- Closes the electronics bay of a small quadcopter from below and carries its battery.
- Eight standoffs, 6 mm across with M3 threads, end on its upper face at (±35, ±22) and (±89, ±15.5), measured from the rotor centre with X forward.
- The battery is 136 x 44 x 46 mm, centred at x = -2, and hangs under a 2 mm pad.
- Two 16 mm straps, centred at x = 56 and x = -50, run over this plate and round the pack.
- Worst load: 100 N upward through the pack in a hard landing.
- Air should reach the bay past the ends of the battery.
- Dry outdoor use; 100 needed a year.

The pack lies on a 2 mm pad that squeezes in a hard landing, so no screw head may stand out over it. The four middle holes are countersunk for M3. A 90° sink is 1.76 mm deep, which leaves 1.24 mm in 3 mm sheet and only 0.24 in 2 mm. That sets the thickness. The end screws lie beyond the battery and keep plain holes.

I rout it from 7075-T6. Under the straps it is 44 mm wide, like the pack, so they run straight down. Between them it widens to 54 mm to carry the middle standoffs, and the shoulders stop the straps from creeping inward.

Four windows of 27 x 26 mm take out weight and leave 5 mm ribs between them. Two more, 16 x 22 mm at x = ±75, let air in past the battery's ends.

The model, in FreeCAD:

```python
"""Bottom plate. The battery's side is up."""

import math
import FreeCAD as App
import Part
from FreeCAD import Vector

CORNERS = {"front left": (1, 1), "front right": (1, -1), "rear left": (-1, 1), "rear right": (-1, -1)}
PLATE_T = 3
M3_CLEAR = 3.2
M3_SINK = 6.72
PACK_W = 44
MID_POST = (35, 22)
END_POST = (89, 15.5)


def four(x, y):
    return [(a * x, b * y) for a, b in CORNERS.values()]


def outline(corners):
    """A face through corners (x, y, radius)."""
    points, arcs = [Vector(x, y, 0) for x, y, _ in corners], []
    for before, corner, after, (_, _, radius) in zip(points[-1:] + points, points, points[1:] + points[:1], corners):
        back, ahead = (before - corner).normalize(), (after - corner).normalize()
        half = back.getAngle(ahead) / 2
        setback = radius / math.tan(half)
        middle = corner + (back + ahead).normalize() * (radius / math.sin(half) - radius)
        arcs.append((corner + back * setback, middle, corner + ahead * setback))
    edges = []
    for arc, following in zip(arcs, arcs[1:] + arcs[:1]):
        edges.append(Part.Arc(*arc).toShape())
        edges.append(Part.LineSegment(arc[2], following[0]).toShape())
    return Part.Face(Part.Wire(edges))


def both_sides(corners):
    """The corners of the left half, nose to tail, and their mirror images."""
    return corners + [(x, -y, r) for x, y, r in reversed(corners)]


def both_ends(corners):
    return corners + [(-x, y, r) for x, y, r in reversed(corners)]


def window(x, length, width, radius):
    """A rounded opening through the plate, centred at x."""
    face = outline(both_sides(both_ends([(length / 2, width / 2, radius)])))
    return face.extrude(Vector(0, 0, PLATE_T)).translated(Vector(x, 0, 0))


plate = outline(
    both_sides(both_ends([(96, 20, 5), (68, PACK_W / 2, 10), (40.3, PACK_W / 2, 1.6), (39, 27, 3)]))
).extrude(Vector(0, 0, PLATE_T))

cuts = [window(x, 16, 22, 5) for x in (-75, 75)]  # air passes the ends of the battery
cuts += [window(x, 27, 26, 5) for x in (-48, -16, 16, 48)]

for x, y in four(*END_POST) + four(*MID_POST):
    cuts.append(Part.makeCylinder(M3_CLEAR / 2, PLATE_T, Vector(x, y, 0)))

sink_depth = (M3_SINK - M3_CLEAR) / 2  # 90 degree countersink
for x, y in four(*MID_POST):
    # no head stands out over the battery
    cuts.append(Part.makeCone(M3_CLEAR / 2, M3_SINK / 2, sink_depth, Vector(x, y, PLATE_T - sink_depth)))

result = plate.cut(cuts).removeSplitter()
Part.show(result)
```
